- Two of these carry the equipment plate inside a robot's control cabinet; 300 a year.
- Each spans the 486 mm gap between two upright steel tubes, to which it is permanently joined.
- The plate lies flat against the front of both bars. On each bar two M6 screws hold it, 195 mm either side of the middle, put in from the front with no access behind.
- Plate and equipment weigh about 23 kg. The cabinet travels by truck, so allow 3 g fore and aft, shared by the four screws.
- Painted together with the frame.

With no access behind, the bar itself must hold the thread. In 6 mm of S235, M6 gets six full turns, and no nut is needed.

The load at 3 g is 23 x 9.81 x 3 = 677 N, or 169 N a screw. Each screw is 48 mm from a post, so the bar bends with 8.1 N m even if its ends are taken as free to tilt. Across an M6 hole 24 mm of the 30 mm width remain. That gives 8,100 / (24 x 6² / 6) = 56 MPa, well within mild steel.

The outline is a plain 486 x 30 mm rectangle, laser cut and then tapped. Its length fills the gap, so both ends can be welded to the posts. It needs no folds, since the upright 30 mm carries the plate's weight easily.

The model, in CadQuery:

```python
"""Back bar."""

import cadquery as cq

WIDTH = 566
POST = (80, 40)
END_OPENING = WIDTH - 2 * POST[1]
BAR = (END_OPENING, 30, 6)
BACK_SCREWS = (-195, 195)

result = (
    cq.Workplane("XY")
    .rect(*BAR[:2])
    .extrude(BAR[2])
    .pushPoints([(x, 0) for x in BACK_SCREWS])
    .circle(6 / 2)
    .cutThruAll()
)
```
